Rating label for a servo motor: type, voltage, current, torque and speed must stay readable for years of oil mist and hosing down.

It goes on the painted, flat top of the motor. The flat is 45 mm wide between cooling grooves. Measured from the mounting face, it is free from 12 mm to 116 mm. On its centre line, 68 mm from that face, a 4 mm hole opens into the motor. The label has to close this hole as well.

We fit 20,000 a year, by hand.

Printed PET film with adhesive stands oil and water, and needs no screws that would open more holes. It is kiss-cut on a steel-rule die, so it peels off its backing by hand.

At 30 mm wide it stays 7.5 mm inside the flat on each side, and no edge bridges a groove where water could get under it. At 40 mm long it has room for the ratings, and can be placed with at least 4 mm of film all round the hole. The film is 0.2 mm thick. Corners of 1.5 mm radius lift less easily than sharp ones.

The model, in build123d:

```python
"""Motor label, drawn about its own middle, with its adhesive side at z = 0.

Y runs along the motor; the middle goes on the flat's centre line, 54 mm from the mounting face.
"""

from build123d import *

MOTOR_LABEL = (30, 40)
FILM = 0.2


def outline(points, plane=Plane.XY, radius=0):
    """A closed polygon on a plane, with its corners rounded if a radius is given."""
    with BuildSketch(plane) as sketch:
        Polygon(*points, align=None)
        if radius:
            fillet(sketch.vertices(), radius)
    return sketch.sketch


def pad(plane, at, width, height, radius=0):
    """A rectangle about a point of a plane."""
    x, y, w, h = *at, width / 2, height / 2
    return outline([(x - w, y - h), (x + w, y - h), (x + w, y + h), (x - w, y + h)], plane, radius)


size = MOTOR_LABEL

with BuildPart() as part:
    extrude(pad(Plane.XY, (0, 0), *size, 1.5), FILM)

result = part.part
```
